In a rotary stage, a slide turns the table by pushing a ball bearing that hangs under it. This part carries that bearing. Depths are measured down from the table's underside.

- Held in a reamed 4 mm H6 hole, chamfered 0.2 mm at both ends, through the 6 mm thick aluminium table; nothing may stand above the table
- Bearing 4 × 13 × 5 mm, centred at 5.5 mm, kept on by a DIN 6799 clip, size 3.2
- A spring plunger with a flat face, 4.25 mm across, pushes sideways at 16.7 mm with 23 N, or 24 N at a stall
- Below 8.9 mm it runs in a 4.8 mm hole, open at 19.9 mm; when the table is lowered blind, it must find this hole and push the plunger back 0.3 mm
- At a motor stall the bearing takes 256 N in the plunger's direction
- No play or wear that shows as angle; 600 a year

A bent or loose pin is an angle error, so this is one piece of 420 stainless, turned, hardened and then ground on spigot, journal and tail in one holding.

The spigot is 4.02 mm, a press fit in the H6 hole, and reaches 5 mm into the 6 mm table. A 6 mm collar bears on the underside and sets the bearing's height. The highest stress is at the spigot's root: (256 × 5.5 + 24 × 16.7) N·mm / 6.38 mm³ = 284 MPa, which hardened steel carries easily. Root radii of 0.2 mm soften the corners.

Below the clip groove and a 0.8 mm land the tail narrows to 3.8 mm, leaving 0.5 mm all round when centred in its hole. It stays cylindrical to 17.7 mm, past the plunger's centre. Then it tapers to 1.6 mm, so it finds the hole and wedges the plunger back as the table comes down.

CAD program (FreeCAD, mm):

```python
"""Follower pin. z = 0 is the collar's face that bears on the table's underside; the journal is ground to a light press."""

import FreeCAD as App
import Part
from FreeCAD import Vector

EDGE = 0.3
MOUTH = 0.2
TABLE_Z = 29
PIN_HOLE_D = 4  # H6, for a p6 spigot
PIN_PRESS, PIN_GRIP, PIN_ROOT, PIN_COLLAR_D, PIN_LAND = 0.02, 5, 0.2, 6, 0.8
FOLLOWER_BORE = 4
FOLLOWER_W = 5
FOLLOWER_Z = 23.5
TAIL_D, TAIL_L, TAIL_CONE, TAIL_TIP_D = 3.8, 11.2, 1.5, 1.6  # below the bearing: it pilots the table in and takes the preload
PIN_CLIP = (3.2, 7, 0.6)
CLIP_PLAY = 0.05
PIN_DROP = TABLE_Z - FOLLOWER_Z - FOLLOWER_W / 2


def half_section(points):
    corners = [Vector(x, 0, z) for x, z in points]
    return Part.Face(Part.makePolygon(corners + corners[:1]))


spigot, collar, journal, tail = (PIN_HOLE_D + PIN_PRESS) / 2, PIN_COLLAR_D / 2, FOLLOWER_BORE / 2, TAIL_D / 2
neck, groove = PIN_CLIP[0] / 2, -PIN_DROP - FOLLOWER_W
land, tip = groove - PIN_CLIP[2] - CLIP_PLAY, groove - TAIL_L
pin = half_section([
    (0, PIN_GRIP), (spigot - MOUTH, PIN_GRIP), (spigot, PIN_GRIP - EDGE), (spigot, 0), (collar, 0), (collar, -PIN_DROP), (journal, -PIN_DROP),
    (journal, groove), (neck, groove), (neck, land), (journal, land), (journal, land - PIN_LAND), (tail, land - PIN_LAND - EDGE),
    (tail, tip + TAIL_CONE), (TAIL_TIP_D / 2, tip), (0, tip)]).revolve(Vector(0, 0, 0), Vector(0, 0, 1), 360)
roots = [edge for edge in pin.Edges
         if isinstance(edge.Curve, Part.Circle) and -PIN_DROP - 1e-4 < edge.Curve.Center.z < 1e-4]
pin = pin.makeFillet(PIN_ROOT, [edge for edge in roots if edge.Curve.Radius < collar - EDGE])

result = pin
Part.show(result)
```
